- Task: holds the front of a pool robot's lid shut; opened with wet fingers, shut by pushing the lid down.
- Datum: its hinge pin, 3 mm in diameter, level and parallel to the lid's front edge. The pin turns in two lugs of the lid, 39.5 to 42.7 mm each side of the middle. A torsion spring on the pin pushes the latch shut.
- Catch: a slot in an upright wall, 2.4 mm thick and 5 mm behind the pin. The slot is 39 mm wide and 11.5 mm high, its top edge 9 mm below the pin. The wall's rounded crest is just below pin height.
- The lid's front edge, 6.7 mm in front of the pin and 3.9 mm above it, may serve as a stop at 30°.
- Room: a notch 161 mm wide.
- Load: the lid is pushed up with 6 N, and gets knocks.
- Sun and chlorinated water.
- 30,000 a year.

The latch slides over a wall each time the lid shuts and turns on a pin, so it is acetal: slippery and springy enough for knocks. Sun makes plain acetal brittle, so it must be a black, UV-stabilised copolymer. Chlorine attacks acetal too, though slowly at a pool's 1 to 3 mg/l. It is one moulding, with bar, ribs and hook.

The bar is 155 mm long and fits the notch with 3 mm at each end. A lip, 76 mm wide, gives wet fingers an edge. Two ribs, 2.7 mm thick at the bar and 2.2 mm at their bores, hold the pin tightly just inside the lid's lugs, so they also centre the latch.

The hook is 36 mm wide and reaches 4 mm past the wall's face. Its catching face is an arc of 12.25 mm about the pin. A push on the lid then points through the pin and can't turn the latch open, so the spring needn't hold the load.

Below the hook two ramps meet the wall's crest as the lid comes down, and swing the latch out by themselves. Each rib has a face that meets the lid's edge at 30°.

The part in build123d (millimetres):

```python
"""Latch, as it stands when shut. The pin's axis runs along x at y = -154, z = 21; x = 0 is the middle, the front is at -y and z points up."""

import math
from build123d import *

DRAFT = 0.6
CORNER = 1.2
PRESS = 0.08  # comes off the bore that holds the pin
END_BOW = 3000
RIM_HEIGHT = 25.5
RIM_FOOT, RIM_HEAD = (141.7, -179.5, 183.5, 43), (135.5, -171.5, 176, 38)
LID = (124, -160.7, 162.7, 30)
NOTCH_Y = -149
CATCH_HALF = 19.5
LID_CROWN, LID_APEX_Y, LID_R, LID_WALL = 29.3, -20, 6000, 2.6
LATCH_Y = -154
LATCH_Z = 21
LATCH_HALF = 77.5
LATCH_RIB_X = 38
LATCH_PIN = 3
LATCH_LAND, LATCH_SHELF, HOOK_R, HOOK_ANGLES = LID[1] - 2.3, (9.3, 13.1), 12.25, (35, 39, 43, 46)
RAMP_FOOT, RAMP_ANGLE, RAMP_R, LATCH_LIP = (NOTCH_Y - 0.4, 1.3), 53, 17, 1.5  # the ramp steepens to 86 degrees at the hook's nose
LATCH_OPEN = 30


def lean(length, angle=DRAFT):
    return abs(length) * math.tan(math.radians(angle))


def polar(radius, angle):
    return radius * math.cos(math.radians(angle)), radius * math.sin(math.radians(angle))


def figure(*points):
    """A polygon; a third number rounds that corner."""
    with BuildSketch() as sketch:
        Polygon(*(p[:2] for p in points), align=None)
        for x, y, radius in (p for p in points if len(p) == 3):
            fillet(sketch.vertices().sort_by_distance((x, y, 0))[0], radius)
    return sketch.sketch


def rounded(width, length, radius, at=(0, 0)):
    with BuildSketch() as sketch:
        with Locations(at):
            RectangleRounded(width, length, radius) if radius > 0 else Rectangle(width, length)
    return sketch.sketch


def prism(outline, start, end, on=Plane.XY):
    with BuildPart() as solid:
        with BuildSketch(on.offset(start)):
            add(outline)
        extrude(amount=end - start)
    return solid.part


def lofted(*sections, on=Plane.XY, ruled=True):
    """Through sections (outline, height) or (outline, plane)."""
    with BuildPart() as solid:
        for outline, place in sections:
            with BuildSketch(place if isinstance(place, Plane) else on.offset(place)):
                add(outline)
        loft(ruled=ruled)
    return solid.part


def pad(width, length, radius, start, end, at=(0, 0), draft=DRAFT, on=Plane.XY):
    """A block that has its size at start and narrows by its draft toward end; a negative draft widens it."""
    d = lean(end - start, draft)
    far = rounded(width - 2 * d, length - 2 * d, max(radius - d, 0.2) if radius else 0, at)
    return lofted((rounded(width, length, radius, at), start), (far, end), on=on)


def spun(*points, at=(0, 0), on=Plane.XY):
    """A section (radius, height) turned about the plane's normal."""
    with BuildPart() as solid:
        with BuildSketch(Plane.XZ):
            add(figure(*points))
        revolve(axis=Axis.Z)
    return solid.part.moved(on.location * Location(at))


def peg(diameter, start, end, at=(0, 0), draft=DRAFT, on=Plane.XY):
    return spun((0, start), (diameter / 2, start), (diameter / 2 - lean(end - start, draft), end), (0, end), at=at, on=on)


def hole(diameter, start, end, at=(0, 0), on=Plane.XY):
    return peg(diameter, start, end, at, 0, on)


def lid_height(x, y):
    return LID_CROWN - (x ** 2 + (y - LID_APEX_Y) ** 2) / (2 * LID_R)


def hook_face():
    """Concentric with the latch's pin, so that a pull on the lid can't turn the latch."""
    return [(LATCH_Y + y, LATCH_Z + z) for y, z in (polar(HOOK_R, angle - 90) for angle in HOOK_ANGLES)]


top, foot, head, land, (low, high) = RIM_HEIGHT - 1.2, RIM_FOOT[1] + 1.5, RIM_HEAD[1] + 1.6, LATCH_LAND, LATCH_SHELF
bar = figure((foot, 0.5, 0.8), (foot + 6, 0.6), (foot + 6, 2.6), (foot + 3.3, 2.8, CORNER), (head + 1.7, top - 2.4, CORNER), (land, top - 2.2), (land, top - 0.1), (head, top, 1.2))
end = figure((foot + 1.5, 1), (foot + 8, 1.2), (land, 12), (land, top - 1), (head + 0.8, top - 1))
tail = lid_height(LATCH_RIB_X, LATCH_Y + 6) - LID_WALL - 0.05
edge = LID[1] + LATCH_RIB_X ** 2 / (2 * END_BOW) - LATCH_Y, lid_height(LATCH_RIB_X, LID[1]) - LID_WALL - LATCH_Z
stop_y, stop_z = polar(math.hypot(*edge), math.degrees(math.atan2(edge[1], edge[0])) + LATCH_OPEN + 0.3)  # meets the lid's front edge
rib = figure((foot + 1.5, 1), (foot + 6, 1.2), (NOTCH_Y - 3, low), (NOTCH_Y - 0.3, low), (NOTCH_Y - 0.3, LATCH_Z + 2.3), (LATCH_Y + 6.5, LATCH_Z + 2.4), (LATCH_Y + 6.5, tail), (LATCH_Y + 4, tail),
             (LATCH_Y + 2, LATCH_Z + 3.4), (LATCH_Y - 1.5, LATCH_Z + 3.4), (LATCH_Y + stop_y, LATCH_Z + stop_z), (land, top - 2.1), (head + 0.8, top - 2))
face = hook_face()
(_, throat), (tip_y, tip_z) = face[0], face[-1]
nose, knee = (tip_y + 0.35, tip_z - 0.4), (tip_y, RAMP_FOOT[1] + lean(tip_y - RAMP_FOOT[0], RAMP_ANGLE), RAMP_R)
hook = figure((NOTCH_Y - 2, low), (tip_y - 0.6, low), nose, *reversed(face), (NOTCH_Y - 2, throat))
ramp = figure((foot + 1.5, 0.9), RAMP_FOOT, knee, nose, (NOTCH_Y, low + 0.2), (foot + 5, low + 1))  # rides over the wall's crest; its push passes the pin at 36 degrees or more
with BuildPart() as latch:
    add(prism(bar, -90, 90, Plane.YZ) & pad(2 * LATCH_HALF, 60, 0, -foot, -NOTCH_Y - 3, on=Plane.XZ))
    for side in (-1, 1):
        for outline, x, thick in ((end, LATCH_HALF - 1.2, 2.4), (rib, LATCH_RIB_X, 2.7), (ramp, CATCH_HALF - 5, 2.2)):
            add(prism(outline, -90, 90, Plane.YZ) & pad(thick, 60, 0, -foot, -NOTCH_Y - 5, (side * x, 0), on=Plane.XZ))
    add(prism(figure((foot + 4, low - 0.2), (NOTCH_Y - 0.6, low), (NOTCH_Y - 0.6, high), (foot + 5.3, high + 0.25)), -LATCH_RIB_X, LATCH_RIB_X, Plane.YZ))
    fillet([e for e in latch.edges() if e.length > 4.5 and 4 < e.center().Z < top - 4 and e.is_interior], CORNER)  # the roots of ribs and shelf
    add(prism(rounded(2 * LATCH_RIB_X, 2 * LATCH_LIP, 1.4, (0, 0.5)), -foot - 2.6, -foot - 5, Plane.XZ))  # the finger's lip
    add(prism(hook, -CATCH_HALF + 1.5, CATCH_HALF - 1.5, Plane.YZ))
    add(hole(LATCH_PIN - PRESS, -50, 50, (LATCH_Y, LATCH_Z), Plane.YZ), mode=Mode.SUBTRACT)

result = latch.part
```
